- Pressure housing of an air valve: joins two pipe ends past a poppet, vents above. 100,000 a year, from a moulder without collapsing cores.
- Datum: underside, on the knob's axis; x along the pipe.
- Pipe ends, at height 11.5: 9.85 mm shanks, O-rings 7.5 × 1 on 7.7 mm at x = ±13.3, snap rings opening to 10.8 mm at ±17.2. Each pushes out with 100 N.
- Poppet: 8.2 mm, from below; rubber face at 9.8 when shut, lift 1.8. The rubber may sink 0.2.
- Stem: 3.5 mm rod; O-ring 3.5 × 1.5 at 15.7 to 17.6; 8 mm head; two arms 2 wide, 9.55 across, at 22.1 to 28.3.
- Cam: 8.15 mm, turns above the stem's head, down to 26.4. Stem's spring: 7.4 mm outside, under the head, stands at 19.1.
- Closing discs, ultrasonically welded, each with a step 0.3 mm larger in diameter than given here, which melts: 9.9 mm below, with an O-ring 7.5 × 1 at 3.9; 7.7 at 17.6 to 19.1; 10 at 29.5 to 31.5.
- Knob: 14.6 mm bore with a 13.9 mm bead at 26; turns 90°.
- Two M4 screws across, 16.5 apart, at 3.8.
- 15 bar, proof 22.5.

The seat and seal bores must keep their size, so the body is PBT-GF30, which takes up little water. It is injection moulded with slides for the two ports, the barrel and the underside.

A 1 mm deck parts inlet from outlet. Under it the seat is a rounded ridge round a 6 mm bore, formed by the lower core without a parting line. Three rests stop the poppet after 0.2 mm of sink.

Each socket is 10 mm, then coned at 20° to a 9.2 mm seal bore, so the O-ring is led in and squeezed by 25%. The snap-ring groove can't be moulded without a collapsing core, so a disc cutter mills it, 10.8 × 1 mm.

Two keyways stop the stem turning. Two 30° lugs on the neck, 14.5 mm across, hold the knob's bead and stop its turn. Two 1.6 mm vents pierce the neck.

Side windows and pockets from below keep the walls thin. The 4.2 mm screw holes cross the pockets.

The model, in CadQuery:

```python
"""Body. The moulding, with a groove milled in each socket for its snap ring."""

import math
import cadquery as cq

AXIS_Z = 11.5
DRAFT, CORE_DRAFT, BLEND = 1, 0.6, 0.3
PLAY, LEAD = 0.25, 0.4  # between mouldings that run; length of a lead-in
BLOCK_L, BLOCK_H, TOP_R, FOOT_R = 24.4, 23.8, 1.2, 0.5
BLOCK_T, WEB = 18, 1.8
WINDOW_L, WINDOW_Z0, WINDOW_Z1 = 19.2, 12.3, 21
BARREL_D, TUBE_D, NECK_D, BOSS_D, BOSS_X = 10.8, 9.8, 12.2, 13.4, 20.5
RIB_W, RIB_Y, BEAD_D, BEAD_H = 1.8, 6.2, 1.2, 2.4
HOLE_D, HOLE_PITCH, HOLE_Z = 4.2, 16.5, 3.8  # for M4 screws; the holes go through, with draft
PANEL_L, PANEL_H, PANEL_Z, PANEL_DEPTH = 10, 8.8, 6.2, 0.3
ARROW_L, ARROW_W, ARROW_HEAD_L, ARROW_HEAD_W, ARROW_Z, ARROW_DEPTH = 7.6, 1.6, 2, 2.6, 4.2, 0.8
NECK_TOP = 31.5
LUG_D = 14.5
LUG_Z = 26.3
LUG_ANGLE = 30
VENT_D, VENT_X, VENT_Z = 1.6, 2.7, 27.8  # exhaust under the skirt
CORING_L, CORING_T, CORING_H, CORING_WALL = 4.5, 13, 10.4, 1  # pockets in the underside
SEAT_D, SEAT_LAND, SEAT_R, SEAT_Z, DECK_Z0, DECK_Z1 = 6, 0.3, 0.12, 9.8, 10.3, 11.3
CHAMBER_D, GUIDE_D, GUIDE_W = 8.9, 8.5, 1  # poppet chamber and its three ribs
SINK = 0.2  # the poppet's rim lands on three rests when the ridge has sunk so far into the pad
CAM_BORE, KEYWAY_L, KEYWAY_Z = 8.4, 9.8, 21.8
PASSAGE_D, PASSAGE_Z, INLET_X, OUTLET_X = 8, 11, 4.6, 5.6  # each passage narrows to its side of the deck at that x
SOCKET_D, SOCKET_X, SOCKET_MOUTH, CONE_X, CONE_L = 10, 11.5, 11.4, 14.6, 1.1  # each port's O-ring bore has a 20 degree cone
SEAL_BORE = 9.2
GLAND_W = 1.4
STEM_RING, STEM_GLAND_D, STEM_GLAND_Z, STEM_GLAND_W = (3.5, 1.5), 6.1, 15.7, 1.9  # this one stands in the body
CLIP_WIRE = 0.8
CLIP_D = 10.8
CLIP_GROOVE_W = 1
CLIP_X = 17.2
WELD_L = 1.1
TRAP_L = 0.6
WELD_LEAD = 0.3
COVER_D = 10
BUSH_D = 7.7
BUSH_T = 1.5
PLUG_D = 9.9
PLUG_Z = 0.2
PLUG_RING_Z = 3.9
PLUG_TOP = 5.2
COVER_T = WELD_LEAD + WELD_L + TRAP_L
COVER_Z, BUSH_Z = NECK_TOP - COVER_T, STEM_GLAND_Z + STEM_GLAND_W
ROD_D = STEM_RING[0]
ARM_W = 2
SPRING_Z = BUSH_Z + BUSH_T


def lean(height, draft=CORE_DRAFT):
    """What a draft comes to over that height."""
    return height * math.tan(math.radians(draft))


def rounded(length, width, top_r, foot_r):
    """A rectangle with one radius at its upper corners and one at its lower."""
    return (
        cq.Sketch()
        .rect(length, width)
        .vertices(">Y").fillet(top_r)
        .reset()
        .vertices("<Y").fillet(foot_r)
        .reset()
    )


def drafted(workplane, length, width, top_r, foot_r, height, draft):
    """A rounded block that narrows with its draft; a negative draft widens it."""
    inset = lean(height, draft)
    start = rounded(length, width, top_r, foot_r)
    end = rounded(length - 2 * inset, width - 2 * inset, top_r - inset, foot_r - inset)
    return workplane.placeSketch(start, end.moved(cq.Location((0, 0, height)))).loft()


def upper_bore():
    """The stem's hole and O-ring gland, the bush's seat, the room of spring and cam with two keyways, and the cover's seat."""
    hole, gland, bush, room, cover = (ROD_D + PLAY) / 2, STEM_GLAND_D / 2, BUSH_D / 2, CAM_BORE / 2, COVER_D / 2
    bore = (
        cq.Workplane("XZ")
        .polyline([
            (0, DECK_Z1 + 1), (hole, DECK_Z1 + 1), (hole, STEM_GLAND_Z), (gland, STEM_GLAND_Z), (gland, BUSH_Z - LEAD),
            (gland + PLAY, BUSH_Z), (bush, BUSH_Z), (bush, SPRING_Z), (room - lean(COVER_Z - SPRING_Z), SPRING_Z + WELD_LEAD),
            (room, COVER_Z), (cover, COVER_Z), (cover, NECK_TOP - WELD_LEAD), (cover + PLAY, NECK_TOP), (0, NECK_TOP),
        ])
        .close()
        .revolve()
    )
    height = COVER_Z - KEYWAY_Z
    spread = lean(height)
    slot = (
        cq.Workplane("XY", origin=(0, 0, KEYWAY_Z))
        .rect(COVER_D, ARM_W + PLAY)
        .workplane(offset=height)
        .rect(COVER_D + 2 * spread, ARM_W + PLAY + 2 * spread)
        .loft()
    )
    keyways = (
        cq.Workplane("XY", origin=(0, 0, KEYWAY_Z))
        .circle(KEYWAY_L / 2)
        .workplane(offset=height)
        .circle(KEYWAY_L / 2 + spread)
        .loft()
        .intersect(slot)
    )
    return bore.union(keyways)


def lower_bore():
    """The plug's weld seat, cone and O-ring bore, the poppet chamber with three guide ribs and rests, and the seat."""
    weld, seal, chamber, throat = PLUG_D / 2, SEAL_BORE / 2, CHAMBER_D / 2, SEAT_D / 2
    cone, step = PLUG_Z + WELD_LEAD + WELD_L, PLUG_RING_Z + GLAND_W / 2
    section = (
        cq.Sketch()
        .polygon([
            (0, 0), (weld + PLAY, 0), (weld, PLUG_Z + WELD_LEAD), (weld, cone), (seal, cone + CONE_L), (seal, step), (chamber, step),
            (chamber - lean(DECK_Z0 - step), DECK_Z0), (throat + SEAT_LAND + SEAT_R, DECK_Z0), (throat + SEAT_LAND, SEAT_Z),
            (throat, SEAT_Z), (throat, DECK_Z1 + LEAD), (0, DECK_Z1 + LEAD), (0, 0),
        ])
        .vertices(">>Y[-3]")  # the two corners of the seat's ridge
        .fillet(SEAT_R)
        .reset()
    )
    bore = cq.Workplane("XZ").placeSketch(section).revolve()
    for inner_d, z in ((GUIDE_D, PLUG_TOP + PLAY), (SEAT_D + SEAT_LAND, SEAT_Z + SINK)):
        spread = lean(DECK_Z0 - z)
        rib = (
            cq.Workplane("XY", origin=(inner_d / 2 + GUIDE_W, 0, z))
            .rect(2 * GUIDE_W, GUIDE_W)
            .workplane(offset=DECK_Z0 - z)
            .rect(2 * GUIDE_W + 2 * spread, GUIDE_W + 2 * spread)
            .loft()
        )
        for angle in (0, 120, 240):
            bore = bore.cut(rib.rotate((0, 0, 0), (0, 0, 1), angle))
    return bore


def port(side):
    """A socket and its passage: the inlet (-1) leads under the deck, the outlet (1) over it and right across the seat."""
    deck, step, end = (DECK_Z1, OUTLET_X, -SEAT_D / 2 - LEAD) if side > 0 else (DECK_Z0, INLET_X, SEAT_D / 2)
    seal, socket, far = SEAL_BORE / 2, SOCKET_D / 2, AXIS_Z - side * PASSAGE_D
    bore = (
        cq.Workplane("XZ", origin=(0, 0, AXIS_Z))
        .polyline([
            (SOCKET_X, 0), (SOCKET_X, seal), (CONE_X, seal), (CONE_X + CONE_L, socket), (BOSS_X - CONE_L, socket),
            (BOSS_X, SOCKET_MOUTH / 2), (BOSS_X, 0),
        ])
        .close()
        .revolve(360, (0, 0, 0), (1, 0, 0))
    )
    passage = (
        cq.Workplane("YZ", origin=(SOCKET_X, 0, PASSAGE_Z))
        .circle(PASSAGE_D / 2)
        .workplane(offset=end - SOCKET_X)
        .circle(PASSAGE_D / 2 - lean(SOCKET_X - end))
        .loft()
    )
    beyond_deck = (
        cq.Workplane("XZ")
        .polyline([(end, deck + side * lean(step - end)), (step, deck), (step, far), (end, far)])
        .close()
        .extrude(PASSAGE_D, both=True)
    )
    bore = bore.union(passage).cut(beyond_deck)
    if side < 0:  # the inlet stops short of the seat's ridge
        bore = bore.cut(cq.Workplane("XY").circle(GUIDE_D / 2).extrude(AXIS_Z))
        bore = bore.rotate((0, 0, 0), (0, 0, 1), 180)
    return bore


def coring():
    """Two pockets from below, across the mounting screws and up beside the tubes."""
    tube = cq.Workplane("YZ", origin=(0, 0, PASSAGE_Z)).circle(PASSAGE_D / 2 + CORING_WALL).extrude(BLOCK_L / 2, both=True)
    pocket = drafted(cq.Workplane("XY", origin=(HOLE_PITCH / 2, 0, 0)),
                     CORING_L, CORING_T, BLEND, BLEND, CORING_H, CORE_DRAFT)
    return pocket.union(pocket.mirror("YZ")).cut(tube)


def body_moulding():
    tip, head = ARROW_L / 2, ARROW_L / 2 - ARROW_HEAD_L

    # the front half of the block, with its window, panel, flow arrow and mounting holes
    body = drafted(cq.Workplane("XZ", origin=(0, 0, BLOCK_H / 2)), BLOCK_L, BLOCK_H, TOP_R, FOOT_R, BLOCK_T / 2, DRAFT)
    body = body.faces("<Y").edges().fillet(BLEND)
    window = drafted(cq.Workplane("XZ", origin=(0, -WEB / 2, (WINDOW_Z0 + WINDOW_Z1) / 2)),
                     WINDOW_L, WINDOW_Z1 - WINDOW_Z0, BLEND, BLEND, BLOCK_T / 2, -DRAFT)
    panel = cq.Workplane("XZ", origin=(0, -BLOCK_T / 2, PANEL_Z)).rect(PANEL_L, PANEL_H).extrude(-PANEL_DEPTH)
    arrow = (
        cq.Workplane("XZ", origin=(0, -BLOCK_T / 2, ARROW_Z))
        .polyline([
            (-tip, -ARROW_W / 2), (head, -ARROW_W / 2), (head, -ARROW_HEAD_W / 2), (tip, 0),
            (head, ARROW_HEAD_W / 2), (head, ARROW_W / 2), (-tip, ARROW_W / 2),
        ])
        .close()
        .extrude(-ARROW_DEPTH)
    )
    body = body.cut(window).cut(panel).cut(arrow)
    for x in (-HOLE_PITCH / 2, HOLE_PITCH / 2):
        hole = (
            cq.Workplane("XZ", origin=(x, 1 - CORING_T / 2, HOLE_Z))
            .circle(HOLE_D / 2)
            .workplane(offset=BLOCK_T / 2)
            .circle(HOLE_D / 2 + lean(BLOCK_T / 2))
            .loft()
        )
        body = body.cut(hole)

    # the rib on the barrel and the bead at its foot
    rib = cq.Workplane("XY", origin=(0, -RIB_Y / 2, AXIS_Z)).rect(RIB_W, RIB_Y).extrude(WINDOW_Z1 - AXIS_Z + 1)
    bead = (
        cq.Workplane("XY", origin=(0, -RIB_Y, AXIS_Z))
        .circle(BEAD_D / 2)
        .extrude(WINDOW_Z0 + BEAD_H - AXIS_Z)
        .faces(">Z").edges().fillet(BEAD_D / 2 - 0.1)
    )
    body = body.union(rib).union(bead)
    body = body.union(body.mirror("XZ"))  # the back is like the front

    # barrel, tubes, the neck with its stop lugs, and the bosses
    barrel = cq.Workplane("XY", origin=(0, 0, AXIS_Z)).circle(BARREL_D / 2).extrude(BLOCK_H - AXIS_Z - 1)
    tubes = cq.Workplane("YZ", origin=(0, 0, AXIS_Z)).circle(TUBE_D / 2).extrude(BLOCK_L / 2, both=True)
    neck = cq.Workplane("XY", origin=(0, 0, NECK_TOP)).circle(NECK_D / 2).extrude(BLOCK_H - NECK_TOP - 1)
    body = body.union(barrel).union(tubes).union(neck)
    lug = (
        cq.Workplane("XZ")
        .polyline([(BARREL_D / 2, LUG_Z), (LUG_D / 2, LUG_Z), (LUG_D / 2 - PLAY, NECK_TOP), (BARREL_D / 2, NECK_TOP)])
        .close()
        .revolve(LUG_ANGLE, (0, 0, 0), (0, 1, 0))
    )
    for half in (0, 180):
        body = body.union(lug.rotate((0, 0, 0), (0, 0, 1), half - LUG_ANGLE / 2))
    for side in (-1, 1):
        boss = (
            cq.Workplane("YZ", origin=(side * BOSS_X, 0, AXIS_Z))
            .circle(BOSS_D / 2)
            .extrude(-side * (BOSS_X - SOCKET_X))
        )
        body = body.union(boss)
    body = body.faces("<X or >X").edges().fillet(BLEND)

    # bores, pockets and the two exhaust vents
    for core in (upper_bore(), lower_bore(), port(-1), port(1), coring()):
        body = body.cut(core)
    for side in (-1, 1):
        vent = cq.Workplane("XZ", origin=(side * VENT_X, 0, VENT_Z)).circle(VENT_D / 2).extrude(-side * NECK_D)
        body = body.cut(vent)
    return body


body = body_moulding()
for side in (-1, 1):
    x = side * (CLIP_X + (CLIP_WIRE - CLIP_GROOVE_W) / 2)
    groove = (
        cq.Workplane("YZ", origin=(x - CLIP_GROOVE_W / 2, 0, AXIS_Z))
        .circle(CLIP_D / 2)
        .extrude(CLIP_GROOVE_W)
    )
    body = body.cut(groove)  # square for a disc cutter

result = body
```
